- Keeps two ball bearings apart on a small gear shaft in a robot's wrist.
- Bearings: 10 × 22 × 6 mm. Their inner rings have flat faces from about 10.6 to about 14 mm in diameter; the corner at the bore is rounded by about 0.3 mm.
- Shaft: 10 mm, ground, up to 6000 rpm.
- Between the outer rings the housing has a land 4 mm long, bored to 19.5 mm. The inner rings must stand the same distance apart, or the bearings are loaded against each other.
- An M3 screw in the shaft's end clamps the stack with about 2 kN.
- Runs near grease, between 5 and 40 °C outside.
- One per arm; 600 arms a year.

Only the length is critical. The ring is turned from 6061-T6 and faced to match the 4 mm land of its own housing, so both pairs of rings stand equally far apart and the clamp adds no load to the balls.

The outside is 12.6 mm. That stays within the flat face of the inner ring and well clear of the outer ring and the land. The bore is 10.1 mm, so the ring slides over the ground shaft without being centred by it.

What is left is a wall of 1.25 mm. Less its outer chamfer and the rounded corner of the bearing's bore, about 32 mm² of face touches the inner ring, so 2 kN presses with some 62 MPa, far below the alloy's yield. Steel would gain nothing here. The chamfers are only 0.1 mm, to keep as much of the narrow face as possible.

The part in CadQuery (millimetres):

```python
"""Cross shaft spacer."""

import cadquery as cq

J5_SEAT = 33
B6900_BORE, B6900_WIDTH = 10, 6  # of a ball bearing
WRIST_SEAL_WIDTH = 4
CUP_TOP = 6.5
LID_T = 2.5
SEAL_BOSS = 1
GEAR_BACK = 20
EDGE = 0.1

ADAPTER_TOP = CUP_TOP + LID_T + SEAL_BOSS
SEAL_Z = ADAPTER_TOP - WRIST_SEAL_WIDTH
INPUT_BEARING_Z = SEAL_Z - 1 - B6900_WIDTH

NEAR_BEARING = GEAR_BACK + 2
CROSS_FAR_BEARING = J5_SEAT + INPUT_BEARING_Z


def bearing_spacer(bore, width, far_bearing):
    """Stands between two inner rings, and is as long as the housing's land between the outer ones."""
    start = NEAR_BEARING + width
    return (
        cq.Workplane("XY", origin=(0, 0, start))
        .circle((bore + 2.6) / 2)
        .circle((bore + 0.1) / 2)
        .extrude(far_bearing - start)
        .edges("%CIRCLE")
        .chamfer(EDGE)
    )


result = bearing_spacer(B6900_BORE, B6900_WIDTH, CROSS_FAR_BEARING)
```
